A cultivator's frame has four identical members running fore and aft. They tie two crosswise tine bars to the front cross member.

Measure from the middle of the rear tine bar's top face, x forwards, z upwards.
- The tine bars are 50 mm wide, with their middles at x = 0 and x = 350 and their tops at z = 0. The member sits on both.
- The front cross member's rear face is at x = 505 and runs from z = 0 to 50.
- An M16 bolt passes crosswise at x = 62, z = 25. It holds a mast brace on the two inner members and a roller arm on the two outer ones.
- That bolt brings up to 1.3 kN downwards and 3 kN rearwards.
- The tines add about 0.29 kNm of pitching moment to each member.
- Wet soil, outdoor storage.
- 1,600 a year.

The member is mainly a beam held at its front end, so it stands on edge. I take 50 x 15 mm S355 flat bar, as high as the front cross member it meets.

At the front, the bolt gives 1.3 kN × 443 mm = 0.58 kNm. Counting the tines' 0.29 kNm as if it acted the same way, that makes 0.87 kNm, and 870,000 / 6,250 mm³ = 139 MPa, less than half of yield.

The bar is sawn 530 mm long at the bottom, from the rear edge of the rear tine bar to the front member. The front end is square, to butt against that member. The rear end is mitred at 25°. One 17 mm hole at mid-height clears the M16 bolt and leaves 16.5 mm of steel above and below.

With the same hole in all four, inner and outer members are one part, made on one stop and one drill jig. They are welded to the three crosswise bars and powder coated with the frame.

The part in FreeCAD (millimetres):

```python
"""Rail, drawn lying on its side: x runs forwards and y upwards (the brief's z) from the same datum, z through the thickness."""

from math import radians, tan

import FreeCAD as App
import Part
from FreeCAD import Vector

NOSE = 520
FLAT_W, FLAT_T = 50, 15
RAIL_MITRE = 25
EYE_X, EYE_Z = 62, FLAT_W / 2  # the hole in each rail, for a brace or a roller arm
M16_HOLE = 17

heel, end = -FLAT_W / 2, NOSE - FLAT_T
bottom = -FLAT_T / 2

outline = Part.makePolygon([
    Vector(heel, 0, bottom),
    Vector(end, 0, bottom),
    Vector(end, FLAT_W, bottom),
    Vector(heel + FLAT_W * tan(radians(RAIL_MITRE)), FLAT_W, bottom),
    Vector(heel, 0, bottom),
])
flat = Part.Face(outline).extrude(Vector(0, 0, FLAT_T))
eye = Part.makeCylinder(M16_HOLE / 2, FLAT_T + 2, Vector(EYE_X, EYE_Z, bottom - 1))

result = flat.cut(eye)
Part.show(result)
```
